Each wheel bearing of a 5 t rail cart sits in a housing bolted up under the frame. Datum is the axle's centre at mid-width. The frame's seat is a right-angled roof, 90 mm wide, with both flat faces 110 mm from the datum and an inside corner of 20 mm radius; a 2 mm shim lies on each face. Two M16 bolts per face enter 103 mm down the slope from the point nearest the axle, 27 mm either side of mid-width. The housing takes a roller bearing of 140 × 33 mm, which must be able to slide along it. Both ends take 178 mm covers with 140 mm spigots and six M8 screws on a 160 mm circle. The wheel pushes up with 25.7 kN, and sideways knocks reach 10 kN. Grease enters from above. Nothing may reach more than 110 mm below the datum. 240 a year.

A round housing with two feet at right angles suits a sand casting, and ductile iron stands knocks. Draft of 1° runs both ways from mid-width.

The wheel presses the box into its seat with 25.7/√2 = 18 kN on each face, so the bolts mainly clamp it against side loads and carry the wheelset when the cart is lifted. The feet are milled 108 mm from the axle, leaving room for the shims, and are 22 mm thick under the bolt heads.

The body's radius is 90 mm, a wall of about 20 mm. An M8 hole then keeps 6 mm of iron inside it and about 5 mm outside. The 90 mm width leaves 28.5 mm beside the bearing for each spigot.

The bore is ground to 140.04 mm so the bearing can slide. The corner between the feet is cast flat 120 mm from the axle, leaving 27 mm under the seat for a grease nipple. Four small through holes under the covers hold the casting down for machining.

The model, in build123d:

```python
"""Bearing box. The origin is the axle's centre at mid-width. Z lies along the axle, X and Y are square to the two seat faces, so up is midway between +X and +Y."""

from math import cos, radians, sin, sqrt
from build123d import *

DRILL_POINT = 0.182  # height of a 140 degree drill point per mm of diameter
SEAT_R = 110
BOX_W = 90
BOX_R, BOX_TOE, BOX_CROWN, BOX_NECK, BOX_DRAFT = 90, 130, 62, 70, 1
SHIM_T, FOOT_T, FOOT_STOCK, FOOT_CUT = 2, 22, 2, 20
BOX_FACE = SEAT_R - SHIM_T
BOX_TOP = (BOX_FACE + BOX_CROWN) / sqrt(2)
BOLT_V, BOLT_Z, BOLT_HOLE = 103, 27, 19  # the hole clears an M16 bolt, and is as wide as the seat's, which takes the pilot of a weld nut
COVER_PCD = 160
COVER_SCREWS = 6
COVER_START = 45
COVER_TAP, COVER_DRILL = 19, 24  # M8
TOOLING_D, TOOLING_BORE, TOOLING_DEPTH = 6.8, 14, 6  # under the covers, to screw the casting down for machining
NIPPLE_TAP = 9  # M10 x 1
BEARING_D = 140
SEAT_D = BEARING_D + 0.04  # G7, so that the floating bearings can slide
LEAD = 1


def outline(points, plane=Plane.XY):
    """A closed outline. A third number in a point rounds that corner."""
    with BuildSketch(plane) as sketch:
        with BuildLine():
            Polyline([p[:2] for p in points], close=True)
        make_face()
        for x, y, radius in (p for p in points if len(p) == 3):
            fillet(sketch.vertices().sort_by_distance((x, y, 0))[0], radius)
    return sketch.sketch


def section(points):
    """Half the section of a round piece, as (radius, z)."""
    return outline(points, Plane.XZ)


def polar(pcd, count, start=0):
    return [(pcd / 2 * cos(radians(start + 360 * k / count)), pcd / 2 * sin(radians(start + 360 * k / count))) for k in range(count)]


FOOT_PLANES = (Plane.YZ, Plane(origin=(0, 0, 0), x_dir=(1, 0, 0), z_dir=(0, 1, 0)))  # facing the two legs of a V seat
COVER_HOLES = polar(COVER_PCD, COVER_SCREWS, COVER_START)
TOOLING_HOLES = [hole for k, hole in enumerate(polar(COVER_PCD, COVER_SCREWS, COVER_START + 30)) if k % 3 != 1]


def box_outline(stock=0):
    """The bearing box at its parting line, as cast: round below, with a foot along each face."""
    face, sole, neck = BOX_FACE + stock, BOX_FACE - FOOT_T - FOOT_STOCK, sqrt(BOX_R ** 2 - BOX_NECK ** 2)
    half = [(neck, -BOX_NECK), (sole, -BOX_NECK), (sole, -BOX_TOE), (face, -BOX_TOE), (face, BOX_CROWN - stock)]
    with BuildSketch() as sketch:
        Circle(BOX_R)
        add(outline([(0, 0), *half, *[(y, x) for x, y in reversed(half)]]))
        for x, y, radius in ((neck, -BOX_NECK, 16), (sole, -BOX_NECK, 10), (sole, -BOX_TOE, 4)):
            fillet([sketch.vertices().sort_by_distance(p)[0] for p in ((x, y, 0), (y, x, 0))], radius)
    return sketch.sketch


BOX_STOCK = 3
PAD_X, PAD_END = BOX_FACE - FOOT_T - FOOT_CUT / 2, -BOLT_V + 15  # the cutter's path that makes the pad under the bolt heads

with BuildPart() as box:
    extrude(box_outline(BOX_STOCK), BOX_W / 2, both=True, taper=BOX_DRAFT)
    for plane in FOOT_PLANES:  # milled feet
        split(bisect_by=plane.offset(BOX_FACE), keep=Keep.BOTTOM)
    with BuildSketch():  # pads for the bolt heads
        SlotCenterPoint((PAD_X, -BOX_TOE), (PAD_X, PAD_END), FOOT_CUT)
        SlotCenterPoint((-BOX_TOE, PAD_X), (PAD_END, PAD_X), FOOT_CUT)
    extrude(amount=BOX_W / 2, both=True, mode=Mode.SUBTRACT)
    with BuildSketch(*[plane.offset(PAD_X) for plane in FOOT_PLANES]):
        with Locations((-BOLT_V, BOLT_Z), (-BOLT_V, -BOLT_Z)):
            Circle(BOLT_HOLE / 2)
    extrude(amount=BOX_FACE - PAD_X, mode=Mode.SUBTRACT)
    r, h = SEAT_D / 2, BOX_W / 2
    revolve(section([(0, -h), (r + LEAD, -h), (r, LEAD - h), (r, h - LEAD), (r + LEAD, h), (0, h)]), Axis.Z, mode=Mode.SUBTRACT)
    with BuildPart(mode=Mode.PRIVATE) as hole:  # M8, blind
        revolve(section([(0, h), (4, h), (4, h - COVER_TAP), (3.4, h - COVER_TAP), (3.4, h - COVER_DRILL), (0, h - COVER_DRILL - 6.8 * DRILL_POINT)]), Axis.Z)
    with Locations(*COVER_HOLES):
        add([hole.part, hole.part.mirror(Plane.XY)], mode=Mode.SUBTRACT)
    with BuildPart(mode=Mode.PRIVATE) as tooling:
        half = [(0, h), (TOOLING_BORE / 2, h), (TOOLING_BORE / 2, h - TOOLING_DEPTH), (TOOLING_D / 2, h - TOOLING_DEPTH - 0.3 * (TOOLING_BORE - TOOLING_D))]
        revolve(section(half + [(x, -z) for x, z in reversed(half)]), Axis.Z)
    with Locations(*TOOLING_HOLES):
        add(tooling.part, mode=Mode.SUBTRACT)
    with Locations(Plane(origin=(BOX_TOP / sqrt(2), BOX_TOP / sqrt(2), 0), z_dir=(1, 1, 0))):  # grease way to the bearing's groove
        CounterBoreHole(9 / 2, 10 / 2, NIPPLE_TAP, depth=BOX_TOP - r + 1)

result = box.part
```
